Under the gantry of a laser cutter, cables and hoses need carrying at 250 mm intervals, and the gantry's two beams need tying together at the same places. One part should do both; 160 a year.

Take the beams' underside as height zero, and the rear beam's forward slot as zero along the gantry's travel. The front beam's nearest slot is at +45 mm. Both slots take M5 nuts. The gap between the beams runs from +10 to +35 mm, and loose motor and switch leads lie in it. The rear beam's back face is at -30 mm.

Behind that face run a 4 mm earth lead, a 6 mm mains cord and two 10 mm water hoses. These four must be kept apart and must not be able to fall out. Stay less than 20 mm above height zero there, because the tube's supports lie above. The weight carried is under 5 N.

Four leads that must never drop onto the work call for closed eyes, not open hooks. Each has its own hole, 0.6 mm larger than the lead: 4.6, 6.6 and twice 10.6 mm. At least 1.7 mm of plastic separates or surrounds them. They sit side by side behind the rear beam in a block that rises 16 mm, clear of the supports above.

From there a bar 10 mm thick and 20 mm wide runs forward under both beams. Two M5 screws from below clamp it to their slots and tie the beams together. The heads are sunk, with 5 mm of material under them. The same bar closes the gap from below, so the loose leads simply lie on it.

The outline is constant across the width, which suits printing in PETG on its side. All four eyes then stand upright and print round, and the bar bends along its layers. The leads have to be threaded through before their ends are connected.

CAD program (CadQuery, mm):

```python
"""Lead hanger. Ties the beams together from below. It carries the leads between them, and has a closed eye for each lead behind them.

The beams' underside is z = 0. x runs forward, and the rear beam's forward slot, the brief's zero, lies at x = 25.
"""

import math

import cadquery as cq

CELL = 20
HALF = CELL / 2
CLEAR = {2.5: 2.9, 3: 3.4, 4: 4.5, 5: 5.5}
SEAT = 5  # what an M5 x 10 clamps onto a slot nut
FIT = 0.3  # play round printed pieces
BEAM_U, REAR_BEAM_U, BEAM_Z = 80, 15, 268
BEAM_BOTTOM = BEAM_Z - HALF
REAR_SLOT_U = REAR_BEAM_U + HALF
HANGER_W = 20
HANGER_T = 10
HANGER_BACK = -50
HANGER_TOP = 16
EYE_Z, EYE_US = BEAM_BOTTOM + 6, {"earth": -10, "laser mains": -17.5, "water out": -28.5, "water in": -41.5}  # each lead's eye in the hangers
LOOM = {"far motor": (4.5, "blue plastic"), "X motor": (4.5, "black rubber"), "near motor": (4.5, "black rubber"), "X home": (2, "red plastic"),
        "X home return": (2, "blue plastic"), "Y home": (2, "red plastic"), "Y home return": (2, "blue plastic"), "earth": (4, "green plastic"),
        "laser mains": (6, "black rubber"), "air": (6, "#35b889 plastic"), "water out": (10, "white plastic"), "water in": (10, "white plastic"),
        "laser signal": (4, "black rubber")}


def screw_seat(u, length, d=5):
    """A counterbored hole, measured from the face that is clamped."""
    r = (2 * d + 0.5) / 2
    s = r / math.sqrt(2)
    hole = cq.Workplane("XY", origin=(u, 0, 0)).circle(CLEAR[d] / 2).extrude(-length)
    head = (
        cq.Workplane("XY", origin=(u, 0, -SEAT))
        .moveTo(-s, s)
        .lineTo(0, 2 * s)  # a large hole that is printed lying is a teardrop
        .lineTo(s, s)
        .threePointArc((0, -r), (-s, s))
        .close()
        .extrude(-length)
    )
    return hole.union(head)


HANGER_SCREW_US = (REAR_SLOT_U, BEAM_U - HALF)

front, beam = HANGER_SCREW_US[1] + 8, REAR_BEAM_U - CELL - 1
hanger = (
    cq.Workplane("XZ", origin=(0, HANGER_W / 2, 0))
    .polyline([(front, 0), (beam, 0), (beam, HANGER_TOP), (HANGER_BACK, HANGER_TOP), (HANGER_BACK, -HANGER_T), (front, -HANGER_T)])
    .close()
    .extrude(HANGER_W)
    .edges("|Y")
    .fillet(1)
)
for name, u in EYE_US.items():
    eye = (
        cq.Workplane("XZ", origin=(u, HANGER_W / 2, EYE_Z - BEAM_BOTTOM))
        .circle(LOOM[name][0] / 2 + FIT)
        .extrude(HANGER_W)
    )
    hanger = hanger.cut(eye)
for u in HANGER_SCREW_US:
    hanger = hanger.cut(screw_seat(u, HANGER_T))

result = hanger
```
